- Passes the closing force of a valve's stem to a thin metal diaphragm, and is lifted by that diaphragm when the stem rises.
- Heights from the seat's inner edge, valve shut: the guide bore, 12.5 mm, runs from 1.0 to 3.6 mm; the stem's flat end, 7.84 mm across, stands at 4.05 mm.
- Diaphragm: three plies, 0.3 mm together, lying on a plastic seat ring from 8.0 to 11.1 mm diameter. The ring's crest is dished, 0.08 mm higher at the outside.
- Travel 0.8 mm; force up to 350 N; 10 million cycles.
- Outside the gas, lightly greased, up to 120 °C; baked at 200 °C with the valve open.
- The stem is not fixed to it and can be taken away.
- Yearly need: 3,000.

A plain disc would do the job but for the diaphragm: a flat face ends in an edge, and the plies would fold round it at every closing. So the underside is a smooth crown of 55 mm radius, with the rim rounded by 0.3 mm. The crown also presses the centre first and then spreads over the dished seat.

It is turned from 316 and passivated, with a smooth crown because the plies rub on it.

At 12.42 mm diameter it has 0.08 mm of play in the guide, enough to slide freely and too little to tip far. It covers the whole seat ring.

The height is 3.9 mm. That puts the flat top at 4.05 mm when shut, level with the stem's end. The top stays plain, since the stem only pushes.

The part in OpenSCAD (millimetres):

```openscad
// Button, crown down. Z = 0 is the crown's lowest point,
// 0.15 mm above the seat's inner edge when the valve is shut.

$fn = 96;

EDGE = 0.3; // broken edges
BUTTON_BORE = 12.5;
BUTTON_H = 3.9;
BUTTON_CROWN = 55;
PLAY = 0.08;

r = (BUTTON_BORE - PLAY) / 2;
rise = r^2 / (2 * BUTTON_CROWN);
crown_r = BUTTON_CROWN + rise / 2; // arc through the centre and the raised rim

// points of an arc about c, from angle a0 to a1
function arc(c, radius, a0, a1, n = 24) =
    [for (i = [0:n]) let (a = a0 + (a1 - a0) * i / n)
        c + radius * [cos(a), sin(a)]];

module profile() {
    // the lower edge's round touches both the crown and the side
    x = r - EDGE;
    y = crown_r - sqrt((crown_r - EDGE)^2 - x^2);
    tilt = asin(x / (crown_r - EDGE));

    crown = [for (i = [0:23]) let (a = tilt * i / 24)
        [crown_r * sin(a), crown_r * (1 - cos(a))]];

    polygon(concat(
        crown,
        arc([x, y], EDGE, tilt - 90, 0),
        arc([x, BUTTON_H - EDGE], EDGE, 0, 90),
        [[0, BUTTON_H]]
    ));
}

rotate_extrude() profile();
```
